On each planting claw a rod shoots forward and pushes the seedling off. We need the foot at the rod's end, 1,200 a year.

The claw is a flat fork 14 mm wide, with a slot 6 mm wide that opens to 11 mm at the tips. The rod runs parallel to it, with its axis 14 mm from the claw's face. The rod is 8 mm thick and ends in a 6.03 mm spigot, 4 mm long. It moves 15 mm, and at the end of its stroke the foot's front must be level with the claw's tips. The foot has to cover the fork's slot without touching the fork. A spring of up to 23 N drives it, and it works in mud and water, up to 261 strokes a minute.

The foot is a 4 mm plate standing square to the rod, laser cut from 304 stainless because paint would soon wear off in mud. Its thickness equals the length of the spigot, so its front is flush with the rod's end and arrives level with the claw's tips.

The 6 mm hole is reamed for a press fit of 0.03 mm on the spigot, and the rod's 8 mm shoulder backs the plate. No screw is needed that could come loose.

From the rod's axis the plate reaches 13 mm towards the claw, which leaves 1 mm of clearance. It is 13 mm wide, so it covers the slot and nearly all of both tines. On the other side it reaches only 6.5 mm, enough to surround the hole. The corners are rounded by 2 mm.

The model, in FreeCAD:

```python
"""Pusher foot."""

import math

import FreeCAD as App
import Part
from FreeCAD import Vector

CENTRE = [(0, 0)]


def panel(length, width, radius, centre=(0, 0)):
    x, y = centre
    dx = length / 2 - radius
    dy = width / 2 - radius
    corners = [(x + dx, y + dy), (x - dx, y + dy), (x - dx, y - dy), (x + dx, y - dy)]
    arcs = []
    for i, (cx, cy) in enumerate(corners):
        circle = Part.Circle(Vector(cx, cy, 0), Vector(0, 0, 1), radius)
        arcs.append(Part.Arc(circle, i * math.pi / 2, (i + 1) * math.pi / 2))
    edges = []
    for i, arc in enumerate(arcs):
        following = arcs[(i + 1) % 4]
        edges.append(arc.toShape())
        edges.append(Part.LineSegment(arc.EndPoint, following.StartPoint).toShape())
    return Part.Face(Part.Wire(edges))


def holes(piece, points, diameter, z0, z1):
    for x, y in points:
        piece = piece.cut(Part.makeCylinder(diameter / 2, z1 - z0, Vector(x, y, z0)))
    return piece


def plate(sketch, thickness, *drillings):
    """A flat piece with drillings (diameter, points)."""
    piece = sketch.extrude(Vector(0, 0, thickness))
    for diameter, points in drillings:
        piece = holes(piece, points, diameter, 0, thickness)
    return piece


result = plate(panel(19.5, 13, 2, centre=(3.25, 0)), 4, (6, CENTRE))
Part.show(result)
```
